Background: a hobby gearbox has two parallel axes 11.25 mm apart. This double gear idles on the output shaft and passes motion from one gear on the other axis to the next.
- Driven at 4:1 by a 9-tooth nylon pinion, module 0.5, 20 degrees, shifted +0.4, at z -1.5 to 3.1.
- Drives a 27-tooth unshifted nylon gear at 1.5:1, at z 3.2 to 5.0.
- Shaft: acetal, 5.9 across at z 5.3, narrowing 0.6 degrees a side toward -z. It turns the same way at a quarter of this gear's speed.
- End stops: a fixed ring of 4.1 radius at z -1.5, and the output gear's face at z 5.3. The driver has a shoulder of 3.3 radius about its own axis, also at z -1.5, on which this gear's rim may run.
- Torque up to 0.03 N m with the wheel blocked; 760 rpm.
- Thrust: the road wheel's inward side force, up to 3.2 N, passes from the output gear through this gear to the fixed ring.
- Greased once, inside a closed case. 40,000 a year.

The ratios and the 11.25 centres fix the teeth: 36 for the wheel and 18 for the pinion. Both mates are nylon, so I mould this gear in acetal. The bore then runs acetal on acetal, which I accept with grease: the load is light, 0.03 / 0.0045 = 6.7 N at the pinion.

The wheel is shifted -0.4 to match the driver's +0.4, which keeps the standard centres. It is 2.2 wide and ends at z 0.8, clear of the 27-tooth gear; the pinion fills the rest up to z 5.2. That leaves 0.1 of end play on each side.

The bore has the shaft's taper, which also frees it from the core pin, and 0.15 of running play. At its widest it leaves 0.8 mm under the pinion's roots, so fewer teeth there would leave too little wall. The gate sits in a dimple 0.3 deep on the back, at 6 mm radius, outside the ring that takes the thrust and inside the driver's shoulder, which begins at 11.25 - 3.3 = 7.95 mm.

The part in CadQuery (millimetres):

```python
"""Second gear. Turns freely on the output shaft; its bore has the shaft's draft."""

import math
import cadquery as cq

PIN_DRAFT = 0.6
MODULE, PRESSURE, TOOTH_THINNING = 0.5, 20, 0.05
PINION, CROWN, SECOND, SECOND_PINION, THIRD, THIRD_PINION, OUTPUT = 9, 27, 36, 18, 27, 12, 32
SHIFT = {PINION: 0.4, SECOND: -0.4, THIRD_PINION: 0.45, OUTPUT: 0.09}
ADDENDUM, DEDENDUM = {PINION: 0.9, SECOND: 1.2, SECOND_PINION: 1.1, THIRD: 1.1, THIRD_PINION: 0.95, OUTPUT: 1.15}, 1.35
SECOND_Z, SECOND_T = -1.4, 2.2
OUTPUT_Z = 5.3
END_PLAY = 0.1
RUN_PLAY = 0.15  # on the diameter, in every running bore
GATE_R, GATE_DIMPLE = {CROWN: 4.6, SECOND: 6, THIRD: 4.6}, (2.2, 0.3)  # the gates lie sunk, and clear of the thrust faces
SEAT_D = 5.9


def polar(r, degrees):
    return r * math.cos(math.radians(degrees)), r * math.sin(math.radians(degrees))


def involute(angle):
    return math.tan(angle) - angle


def half_tooth(teeth):
    """Half a tooth's angle at the base circle, in radians."""
    pressure = math.radians(PRESSURE)
    return (math.pi / 2 + 2 * SHIFT.get(teeth, 0) * math.tan(pressure) - TOOTH_THINNING / MODULE) / teeth + involute(pressure)


def gear_outline(teeth, z, phase=0):
    """An involute spur gear with a tooth on +x, turned by phase tooth pitches."""
    pitch_r, shift = MODULE * teeth / 2, MODULE * SHIFT.get(teeth, 0)
    base_r = pitch_r * math.cos(math.radians(PRESSURE))
    tip_r = pitch_r + shift + MODULE * ADDENDUM[teeth]
    root_r = pitch_r + shift - DEDENDUM * MODULE
    start_r = max(base_r, root_r)
    flank = [(r, math.degrees(half_tooth(teeth) - involute(math.acos(base_r / r)))) for r in (start_r, (2 * start_r + tip_r) / 3, tip_r)]
    step = 360 / teeth
    foot = flank[0][1]
    outline = cq.Workplane("XY", origin=(0, 0, z)).moveTo(*polar(root_r, phase * step - foot))
    for k in range(teeth):
        middle = (k + phase) * step
        rise = [polar(r, middle - half) for r, half in flank]
        fall = [polar(r, middle + half) for r, half in reversed(flank)]
        if root_r < start_r:
            outline = outline.lineTo(*rise[0])
        outline = outline.threePointArc(rise[1], rise[2]).lineTo(*fall[0]).threePointArc(fall[1], fall[2])
        if root_r < start_r:
            outline = outline.lineTo(*polar(root_r, middle + foot))
        outline = outline.lineTo(*polar(root_r, middle + step - foot))
    return outline.close()


def core_pins(places, d, z0, z1):
    """Moulded holes of d at z0, which narrow toward z1."""
    return (
        cq.Workplane("XY", origin=(0, 0, z0))
        .pushPoints(places)
        .circle(d / 2)
        .extrude(z1 - z0, taper=PIN_DRAFT)
    )


def seat_d(z):
    """The drafted output shaft's diameter at z, under its gear."""
    return SEAT_D - 2 * (OUTPUT_Z - z) * math.tan(math.radians(PIN_DRAFT))


def gate_dimple(teeth, back):
    d, depth = GATE_DIMPLE
    return cq.Workplane(obj=cq.Solid.makeCone(d / 2 + depth, d / 2, depth, pnt=cq.Vector(0, GATE_R[teeth], back)))


top = OUTPUT_Z - END_PLAY
result = (
    gear_outline(SECOND, SECOND_Z, 0.5)
    .extrude(SECOND_T)
    .union(gear_outline(SECOND_PINION, SECOND_Z + SECOND_T).extrude(top - SECOND_Z - SECOND_T))
    .cut(core_pins([(0, 0)], seat_d(top) + RUN_PLAY, top, SECOND_Z))
    .cut(gate_dimple(SECOND, SECOND_Z))
)
```
